- Job: passes the force of a setting spring to the rubber diaphragm of an air pressure regulator. Datum: the face on the diaphragm, up positive.
- Spring above: 18.4 mm outside, 12 mm inside, ground end, up to 678 N. It must stay centred.
- Diaphragm below: rubber with cloth on top. Its fold rises round the part, inside a 28.6 mm bore. The mean of part and bore must be 25.3 mm.
- An acetal seat comes up through the middle: 5 mm spigot on an 11 mm shoulder at the datum. Its end is hot formed above the part into a 7.5 mm head.
- Six fixed ribs, 3 mm wide, reach inward to 10 mm from the axis, with their ends at +4.5. They must stop the part after 1 mm of lift.
- Proof test: 21 bar from below, with the part against the ribs.
- Damp air; 100,000 a year.

The mean of 25.3 mm in a 28.6 mm bore fixes the diameter at 22 mm, and the ribs at +4.5 with 1 mm of lift fix the height at 3.5 mm. A shallow cup gives both, and its 19.2 mm inside centres the 18.4 mm spring.

The proof test sets the thickness. For a disc held near its rim, 1.24 × 2.1 MPa × (10.5 / 1.4)² is about 150 MPa. The middle hole about doubles that at its edge, but the cup's wall keeps the rim from tilting and takes back some 40%. That leaves an estimated 170, against roughly 200 that the steel bears, so it needs a test. At 1 mm thick it would be near 330 and bend.

I blank and draw it from DC01 strip, which forms easily, and zinc plate it against damp. The outer corner is restruck to a 2 mm radius, so that the cloth rolls over no sharp edge. The 5 mm hole takes the spigot, and the formed head stays well inside the spring.

CAD program (OpenSCAD, mm):

```openscad
/* Diaphragm plate. Its face on the diaphragm, the brief's datum, lies at z = 47 (PLATE_Z), up positive.
   Its thickness is meant to keep it flat against the fixed ribs in the proof test at 21 bar. */

$fn = 96;

LEDGE_Z = 46;
STAKE_D = 5;
PLATE_Z = LEDGE_Z + 1;
PLATE_T = 1.4;
PLATE_D = 22;
PLATE_H = 3.5;
PLATE_CORNER = 2;

eps = 0.01;

// Disc on z = 0 with its bottom edge rounded
module rounded_disc(d, h, corner) {
    rotate_extrude()
        polygon(concat(
            [[0, 0]],
            [for (i = [0 : $fn / 4])
                let (a = -90 + i * 360 / $fn)
                [d / 2 - corner + corner * cos(a), corner + corner * sin(a)]],
            [[d / 2, h], [0, h]]
        ));
}

module plate() {
    translate([0, 0, PLATE_Z])
        difference() {
            rounded_disc(PLATE_D, PLATE_H, PLATE_CORNER);
            translate([0, 0, PLATE_T])
                rounded_disc(PLATE_D - 2 * PLATE_T, PLATE_H - PLATE_T + eps, PLATE_CORNER - PLATE_T);
            translate([0, 0, -eps])
                cylinder(d = STAKE_D, h = PLATE_H + 2 * eps);
        }
}

plate();
```
